- Needed: 2,000 a year, one for each toy weight lifter.
- It supports and locates the barbell's lightly loaded end, and shows spread fingers to the viewer.
- Datum: the elbow dowel's centre, with the forearm running along +x.
- That dowel is 6 mm, goes through the hand and is fixed to it.
- A second 6 mm dowel ends just outside the hand's plane at x = −26.5 mm. Leave it free.
- The hand lies on the forearm's flat side, which reaches x = 80 mm.
- The barbell's axle, 6 mm, has its centre at x = 90 mm and arrives along the forearm from beyond it.
- Load: about 0.1 N down, which is toward the elbow when the forearm stands upright, as it nearly does at rest. A weight hung at the other end can reduce this to a slight lift, which a separate strap takes.
- A gear turns beside the hand, with 1.75 mm between them.

The gear leaves little room sideways and the load is tiny, so the hand is flat card, 0.5 mm thick, with no fold or lip.

Two features have to be exact. One is the 6.1 mm hole on the elbow dowel. The other is the crook, 6.2 mm wide with its floor at x = 87 mm, which sets the axle 90 mm from the elbow. A steel-rule die cuts both in one stroke, so their spacing does not depend on the pupil.

The crook is open away from the elbow, so the barbell drops in after the hand is glued on. The strap deals with the slight lift, and the crook needs no closing hook. The rear edge curves in and clears the second dowel by 3 mm. The fingers spread to y = −45 mm, in front of the upright forearm's centre line, and the whole piece is about 128 by 71 mm.

The model, in CadQuery:

```python
"""Far hand."""

from math import sin, tan
import cadquery as cq

DOWEL = 6
GLUE_HOLE = 6.1  # a fixed dowel slides in by hand and is glued
SLIP_HOLE = 6.2  # the crook's width, which lets the axle drop in
CARD = 0.5
AXLE_AT = 90
CROOK_RADIUS, CROOK_DEPTH = 2.9, 2  # the axle drops into the crook of each thumb
CROOK_FLOOR = AXLE_AT - DOWEL / 2
CROOK = [
    (AXLE_AT + CROOK_DEPTH, SLIP_HOLE / 2), (CROOK_FLOOR, SLIP_HOLE / 2, CROOK_RADIUS),
    (CROOK_FLOOR, -SLIP_HOLE / 2, CROOK_RADIUS), (AXLE_AT + CROOK_DEPTH, -SLIP_HOLE / 2),
]
FAR_HAND = [
    (101, 21), (97, 23.5, 4), (93, 22.5, 18), (85, 18.5, 14), (80.5, 11, 13), (78, 8.5, 6), (72.5, 7, 20), (64, 7, 90),
    (18.5, 11, 45), (7, 15, 50), (-9, 25, 14), (-15, 26, 15), (-19.5, 25.5, 20), (-23, 24.5, 5), (-25.5, 21.5, 5),
    (-25, 10, 10), (-20, 1, 8), (-22, -10.5), (-12.5, -16), (-7, -14.5, 19), (9.5, -18.5, 30), (25.5, -14.5), (30.5, -16.5, 7),
    (37.5, -12, 14), (43.5, -11, 25), (60.5, -11.5, 35), (70, -9.5, 7), (73, -10, 6), (78, -13.5, 18), (82.5, -19.5, 14),
    (84, -23.5, 15), (85, -33.5, 11), (87, -37.5, 11), (94, -44, 7), (97, -45, 4), (100.5, -44), (96, -40, 9),
    (94, -34, 11), (92, -29), (98.5, -32, 5), (102.5, -30.5), (98, -28, 5), (96, -23, 7), (92, -17.5), (98, -20.5, 8),
    (102.5, -21), (98.5, -14.5, 10), (97, -9, 6), (93, -6.5), *reversed(CROOK), (92.5, 9.5, 10), (97.5, 15.5, 5), (97, 19.5, 2),
]
HAND_HOLES = [(0, 0, GLUE_HOLE)]
FAR_HAND_CARD = FAR_HAND, HAND_HOLES


def outline(corners):
    """The closed line through a list of corners, rounded where a corner has a radius."""
    points = [cq.Vector(*corner[:2]) for corner in corners]
    rounds = []
    for k, (corner, point) in enumerate(zip(corners, points)):
        back, on = ((points[n % len(points)] - point).normalized() for n in (k - 1, k + 1))
        radius, half = sum(corner[2:]), back.getAngle(on) / 2
        start, end = (point + way * (radius / tan(half)) for way in (back, on))
        middle = point + (back + on).normalized() * (radius / sin(half) - radius)
        rounds.append((radius, start, middle, end))

    last = rounds[-1][3]
    line = cq.Workplane("XY").moveTo(last.x, last.y)
    for radius, start, middle, end in rounds:
        line = line.lineTo(start.x, start.y)
        if radius:
            line = line.threePointArc((middle.x, middle.y), (end.x, end.y))
    return line.close()


def card(corners, holes, thickness=CARD):
    profile = outline(corners)
    for x, y, d in holes:
        profile = profile.moveTo(x, y).circle(d / 2)
    return profile.extrude(thickness)


result = card(*FAR_HAND_CARD)
```
